A vehicle lift's column stands on a base plate that is anchored to concrete. The load tips the column forwards and tries to tear its back off the base. This part stiffens that joint, one on each side of the column.

Datum: the column's front face is x = 0, its middle y = 0, the base's top z = 0.
- Column: steel channel, flanks flat at y = ±135, back at x = -180.
- Base: steel, 20 mm thick, 400 mm wide, from x = -290 to 75.
- Anchor holes of 22 mm at x = -262, y = ±65 and ±172, and at x = -30, y = ±172. Their 38 mm washers and a socket must go on.
- Tipping moment: 33 kNm in the proof test, shared by two parts.
- Indoors, with wet, salty cars.
- 4,000 a year.

The back anchors hold the base down while the column pulls up. Taken about the base's front edge, that is 33 kNm / 337 mm = 98 kN, acting 82 mm behind the column. Each gusset takes half, about 4 kNm.

I lay a flat plate against the flank and let it run on behind the column, so it needs no fold. At the column's back it is 175 mm high and 8 mm thick: 4 kNm / 40.8 cm³ = 98 MPa, easy for S355. The 8 mm also leaves 29 mm from its face to the outer anchors' centres, which clears washer and socket.

From there the top edge slopes down to a toe at x = -278, past the anchor row. The toe is 10 mm high, not sharp, so that the weld doesn't burn it away, and it stops 12 mm short of the base's edge to leave room for the bead. The plate is laser-cut, MIG welded to column and base, and powder coated with them.

The part in CadQuery (millimetres):

```python
"""Gusset, drawn lying flat: x is the datum's x, y the height above the base, z the thickness, which lies across the column."""

import cadquery as cq

COL_D = 180
BACK = -COL_D
GUSSET_T, GUSSET_H, GUSSET_TOE = 8, 175, -278
outline = [(GUSSET_TOE, 0), (-5, 0), (-5, GUSSET_H), (BACK, GUSSET_H), (GUSSET_TOE, 10)]
t = GUSSET_T

result = cq.Workplane("XY").polyline(outline).close().extrude(t)
```
